- Keeps the outer ring of a robot forearm's roll bearing in its housing.
- Datum: the roll axis at the bearing's front face.
- Bearing: crossed roller, 90 x 106 x 8 mm. The outer ring's face spans 97.6 to 106 mm in diameter and stands 0.2 mm out of the housing. The inner ring turns.
- Housing: round mouth about 126 mm across, with twelve M4 threads on a 115 mm circle.
- In front, the turning forearm leaves 6 mm of room from the bearing's face, outside a 94 mm land that clamps the inner ring.
- Load: 75 N m of tilt.
- Shop dust; 300 needed a year.

With 6 mm between bearing and forearm, the ring and its screws must both be flat. I use 5 mm S235, laser cut, drilled and counterbored, then tumbled and zinc plated. That leaves 1 mm to the turning forearm.

Button heads of M4 are 2.2 mm high, so 8 mm counterbores 2.5 mm deep sink them fully and leave 2.5 mm of steel under each head.

The bore is 101 mm. It overlaps the outer ring by 2.5 mm all round and keeps well clear of the inner ring and the 94 mm land. The outside follows the housing at 126 mm. Because the bearing stands 0.2 mm proud, the screws nip the ring and not the housing.

Tilt loads the worst screw with about 4 × 75 / (12 × 0.115) = 220 N, which is little for an M4.

The part in build123d (millimetres):

```python
"""J4 bearing retainer."""

import math
from typing import NamedTuple
from build123d import *

ROLL_OFFSET = 150  # J3 to J4
LEAD_IN = 0.5
BEARING_NIP = 0.2  # a bearing's ring, which may be 0.12 narrow, stands this far out of its seat, so that its screws clamp the ring and not the seat's mouth
GLAND_WIDTH, GLAND_DEPTH, GLAND_LEAD_IN = 1.4, 0.8, 0.3  # the first two in cords, the lead-in in mm: an O-ring is squeezed by a fifth, and fills 70% of its gland
CLEARANCE = {3: 3.4, 4: 4.5, 5: 5.5, 6: 6.6, 8: 9, 10: 11, 12: 14}


def near(z, x=0, y=0):
    return Plane((x, y, z), (1, 0, 0), (0, 0, 1))


def front(x, y=0, z=0):
    return Plane((x, y, z), (0, 0, 1), (1, 0, 0))


def polar(radius, angle, about=(0, 0)):
    return about[0] + radius * math.cos(math.radians(angle)), about[1] + radius * math.sin(math.radians(angle))


def ring(pcd, count, start=0, about=(0, 0)):
    return [polar(pcd / 2, start + 360 * k / count, about) for k in range(count)]


def string(outline, inset=0):
    """For each circle of an outline: where the string meets it, the middle of its arc, and where it leaves."""
    circles = [(x, y, r - inset) for x, y, r in outline]
    normals = [math.degrees(math.atan2(b[1] - a[1], b[0] - a[0]) - math.acos((a[2] - b[2]) / math.dist(a[:2], b[:2]))) for a, b in zip(circles, circles[1:] + circles[:1])]
    arcs = []
    for (x, y, r), meets, leaves in zip(circles, normals[-1:] + normals, normals):
        sweep = (leaves - meets) % 360 if r > 0 else -((meets - leaves) % 360)
        arcs.append([polar(r, meets + sweep * part, (x, y)) for part in (0, 0.5, 1)])
    return arcs


def wire(outline, inset=0, on=Plane.XY):
    if len(outline) == 1:
        return Wire.make_circle(outline[0][2] - inset, Plane(on.from_local_coords(outline[0][:2]), on.x_dir, on.z_dir))
    arcs = [[on.from_local_coords(p) for p in arc] for arc in string(outline, inset)]
    return Wire([edge for arc, after in zip(arcs, arcs[1:] + arcs[:1]) for edge in (Edge.make_three_point_arc(*arc), Edge.make_line(arc[2], after[0]))])


def prism(outline, height, on=Plane.XY, inset=0):
    return Solid.extrude(Face(wire(outline, inset, on)), on.z_dir * height)


def turned(points, on=Plane.XY):
    """A profile of (radius, height) or (radius, height, corner radius) revolved about the plane's normal."""
    section = Plane(on.origin, on.x_dir, -on.y_dir)
    face = Face(Wire.make_polygon([section.from_local_coords(p[:2]) for p in points]))
    for p in points:
        if len(p) > 2:
            face = face.fillet_2d(p[2], [face.vertices().sort_by_distance(section.from_local_coords(p[:2]))[0]])
    return Solid.revolve(face, 360, Axis(on.origin, on.z_dir))


def rod(d, low, high, on=Plane.XY, at=(0, 0)):
    return Solid.make_cylinder(d / 2, high - low, Plane(on.from_local_coords((*at, low)), on.x_dir, on.z_dir))


class Flat(NamedTuple):
    """A face milled inside an outline, with all metal up to this height over it taken off."""
    face: Plane
    outline: list
    height: float = 7

    def cutters(self):
        return [prism(self.outline, self.height, self.face)]


class Bore(NamedTuple):
    """A bore from a face, cast at the diameter cored; one that fits has a lead-in, and a gland in its mouth for an O-ring of this cord."""
    face: Plane
    d: float
    depth: float
    cored: float = 0
    fit: bool = False
    cord: float = 0

    def gland(self):
        return Bore(self.face, self.d + 2 * GLAND_WIDTH * self.cord, GLAND_DEPTH * self.cord)

    def lead(self):
        return GLAND_LEAD_IN if self.cord else LEAD_IN * self.fit

    def cutters(self):
        r, lead, sunk = self.d / 2, self.lead(), self.gland().depth
        mouth = [(r, -sunk - lead), (r + lead, -sunk)] if lead else [(r, 0)]
        gland = [(self.gland().d / 2, -sunk), (self.gland().d / 2, 0)] if self.cord else []
        return [turned([(0, -self.depth), (r, -self.depth), *mouth, *gland, (0, 0)], self.face)]


class Holes(NamedTuple):
    """Drilled, reamed or tapped holes; seat is a spot face or counterbore (diameter, height) over the face."""
    face: Plane
    at: list
    d: float
    depth: float
    kind: str = "drilled"
    seat: tuple = ()
    fine: float = 0

    def cutters(self):
        holes = [rod(self.d, -self.depth, 0, self.face, p) for p in self.at]
        return holes + [rod(self.seat[0], 0, self.seat[1], self.face, p) for p in self.at if self.seat]


def tapped(face, at, d, depth, seat=(), fine=0):
    return Holes(face, at, d, depth, "tapped", seat, fine)


def clear(holes, face, depth, seat=()):
    """Clearance holes for the screws of these tapped ones."""
    return Holes(face, holes.at, CLEARANCE[holes.d], depth, "drilled", seat)


def cut(*features):
    add([cutter for feature in features for cutter in feature.cutters()], mode=Mode.SUBTRACT)


def flat_piece(outline, thickness, *holes, windows=()):
    with BuildPart() as piece:
        add(prism(outline, thickness))
        for window in windows:
            add(prism(window, thickness), mode=Mode.SUBTRACT)
        cut(*holes)
    return piece.part


ROLL_BEARING = (90, 106, 8)
BARREL_R = 63
BARREL_MOUTH = 248
ROLL_SEAT = BARREL_MOUTH - ROLL_BEARING[2]
BULKHEAD = (180, 192)
ELBOW_MOUTH = Flat(front(BARREL_MOUTH - BEARING_NIP, ROLL_OFFSET), [(0, 0, BARREL_R + 6)])
ROLL_BORE = Bore(ELBOW_MOUTH.face, ROLL_BEARING[1], ROLL_BEARING[2] - BEARING_NIP, cored=95, fit=True)  # H7
ROLL_THROAT = Bore(front(ROLL_SEAT, ROLL_OFFSET), 101, ROLL_SEAT - BULKHEAD[1], cored=ROLL_BORE.cored)
ROLL_HOLES = tapped(ELBOW_MOUTH.face, ring(115, 12, 15), 4, 9)
ROLL_RETAINER_T, ROLL_RETAINER_SEAT = 5, 2.5
ROLL_RETAINER_HOLES = clear(ROLL_HOLES, near(ROLL_RETAINER_SEAT), ROLL_RETAINER_SEAT, (8, ROLL_RETAINER_T - ROLL_RETAINER_SEAT))

result = flat_piece([(0, 0, BARREL_R)], ROLL_RETAINER_T, ROLL_RETAINER_HOLES, windows=[[(0, 0, ROLL_THROAT.d / 2)]])
```
